- One arm of a folding frame for field glasses, linking a gear at its root to a ring at the elbow.
- Datum: the gear's pivot axis, at the height of the lens axes.
- Gear: 2.52 mm radial socket, 5.4 mm up, open from 1.6 to 4.2 mm out. A cover lies 2.0 mm above the socket's centre, out to 6 mm.
- Elbow ring: brass, 11.6 mm outside, axis 52 mm out and parallel, from 0 to 2 mm up, its top edge rounded 1 mm. Another ring turns just below 0.
- Folded, a lens cell of 16.15 mm radius enters the arm's plane, centred 27.2 mm out at height 0. It must pass freely.
- Height limit 22.5 mm.
- Worst bending at the root: 415 N·mm.
- Quantity: 2,000 a year.

A straight arm would run through the lens cell, so this one arches over it. Half-hard C260 wire fits the socket at 2.5 mm. The root bends to 415 / 1.53 = 270 MPa, against a yield of roughly 400.

From the socket the wire runs straight to 6.7 mm, clear of the cover, then turns up 64 degrees on a 5 mm radius. The inside of that bend is 3.75 mm, one and a half diameters, which the brass takes. An 18 mm arch follows, almost concentric with the cell: 16.75 mm inside against 16.15. Its top is 19.6 mm up. The wire then drops at 72 degrees to the ring.

All bends lie in one plane, which keeps the bending fixture simple. The foot is milled to the ring's rim, rounding included, for a close silver-soldered joint, and cut off 0.3 mm above the lower ring so that it cannot rub. That heat softens the foot, the arm's weak spot.

The model, in CadQuery:

```python
"""Bow."""

from math import cos, radians, sin, tan
import cadquery as cq

ARM = 52
BAR_Z, BAR_H = 1.9, 5.4
SOLDER_GAP = 0.05
FLOOR = 1.5
TAKE_UP = 0.1  # the gear stands this far above its housing, so that the cover lies on the gear
PINION_T, PINION_BORE = BAR_H + TAKE_UP - FLOOR, 3.2
EYE_D, EYE_T, EYE_ROUND = 11.6, 2, 1
WIRE = 2.5
KNEE, KNEE_R, BOW_R = 6.7, 5, 18
RISE, FALL = 64, 72  # slopes in degrees at the knee and at the foot
BUTT = PINION_BORE / 2 + SOLDER_GAP
FOOT_GAP = 0.3  # keeps the bow's foot off the other eye
PINION_Z = BAR_Z + FLOOR
WIRE_Z = PINION_Z + PINION_T / 2


def bow_path():
    """The wire's centre line, from the root over the lens and down to the eye."""
    rise, fall = radians(RISE), radians(FALL)
    knee_x = KNEE + KNEE_R * sin(rise)
    knee_z = WIRE_Z + KNEE_R * (1 - cos(rise))
    arch_x = knee_x + BOW_R * (sin(rise) + sin(fall))
    arch_z = knee_z + BOW_R * (cos(fall) - cos(rise))
    return (
        cq.Workplane("XZ")
        .moveTo(BUTT, WIRE_Z)
        .lineTo(KNEE, WIRE_Z)
        .tangentArcPoint((knee_x, knee_z), relative=False)
        .tangentArcPoint((arch_x, arch_z), relative=False)
        .lineTo(arch_x + arch_z / tan(fall), 0)
        .wire()
    )


path = bow_path()
bow = (
    cq.Workplane(cq.Plane(origin=(BUTT, 0, WIRE_Z), xDir=(0, 1, 1), normal=(1, 0, 0)))
    .circle(WIRE / 2)
    .sweep(path)
)

# the foot is coped to sit on the eye's rim
eye = (
    cq.Workplane("XY", origin=(ARM, 0, 0))
    .cylinder(2 * EYE_T, EYE_D / 2)
    .edges("%CIRCLE")
    .fillet(EYE_ROUND)
)
below_foot = (
    cq.Workplane("XY", origin=(ARM, 0, FOOT_GAP))
    .rect(2 * EYE_D, EYE_D)
    .extrude(-EYE_T)
)
bow = bow.cut(eye).cut(below_foot)

result = bow
```
